Background: in a robot's forearm joint, a loose bundle of greased wires runs through an aluminium tube and twists by up to 185° each way, at every cycle. The tube's bore must not wear the insulation. This part lines it.

Requirements:

- Tube: 18 mm bore, 171 mm long, with both inner edges broken by 0.3 mm.
- At least 17 mm must stay open for the bundle.
- The wires must not touch metal at either mouth.
- It must not creep out of the tube lengthwise, and must stay put without glue.
- At the front mouth, screw heads leave a circle of 21.5 mm. Before they go in, the lined tube's front end is pushed through a 21 mm hole.
- After fitting, the lined tube is pushed rear end first through a bearing with a 20 mm bore.
- The room is dry and greasy, and gets warm beside a gear unit.
- One an arm, 1,500 a year.

Rubbing under grease with no upkeep calls for PTFE, and since glue does not hold it, the shape must. I use thin-wall tube, 18 mm outside with a 0.4 mm wall, which leaves a 17.2 mm bore.

It is cut over-length and slid in, then both ends are spread on a hot cone. At the front a hot, flat-faced punch then presses it into a flat flange 20 mm across, which passes the 21 mm hole and stays inside the 21.5 mm circle. At the rear it gets a 45° flare to 19.6 mm, which still passes the 20 mm bearing. The two spread ends lock it lengthwise and cover the metal edges where the wires bend out.

The finished liner is 171.9 mm long, 0.9 mm more than the tube. A thicker wall would eat the bore: at 0.5 mm it is down to the 17 mm limit.

The model, in CadQuery:

```python
"""Tube liner. Its axis is z: the tube's front mouth is at z = -3.8, its rear mouth at z = 167.2."""

import cadquery as cq

FORE_L = 515
A4_SEAT = 180
A4_LEDGE = 45
A4_TUBE = (20, 18)
A4_TUBE_FLANGE = (35, 4)
A4_LINER, A4_LINER_FLARE = 0.4, 0.8  # wall of the PTFE liner, whose ends are spread over both mouths of the tube once it is in; its rear flare, which passes the bearing
FORE_FLANGE = 297

A4_OUTPUT = A4_SEAT + 30
A4_TUBE_SEAT = FORE_L - A4_OUTPUT - A4_TUBE_FLANGE[1] - 0.2
A4_TUBE_L = FORE_L - A4_TUBE_SEAT - A4_LEDGE - 2
A4_TUBE_NOSE = FORE_FLANGE - A4_TUBE_SEAT

lining, out, end = A4_TUBE[1] / 2 - A4_LINER, A4_TUBE[1] / 2, A4_TUBE_L + 0.5
flare = [(out, end - A4_LINER_FLARE), (out + A4_LINER_FLARE, end), (lining + A4_LINER_FLARE, end), (lining, end - A4_LINER_FLARE)]

result = (
    cq.Workplane("XZ")
    .polyline([(lining, A4_TUBE_NOSE - A4_LINER), (out + 1, A4_TUBE_NOSE - A4_LINER), (out + 1, A4_TUBE_NOSE), (out, A4_TUBE_NOSE), *flare])
    .close()
    .revolve(360, (0, 0, 0), (0, 1, 0))
)
```
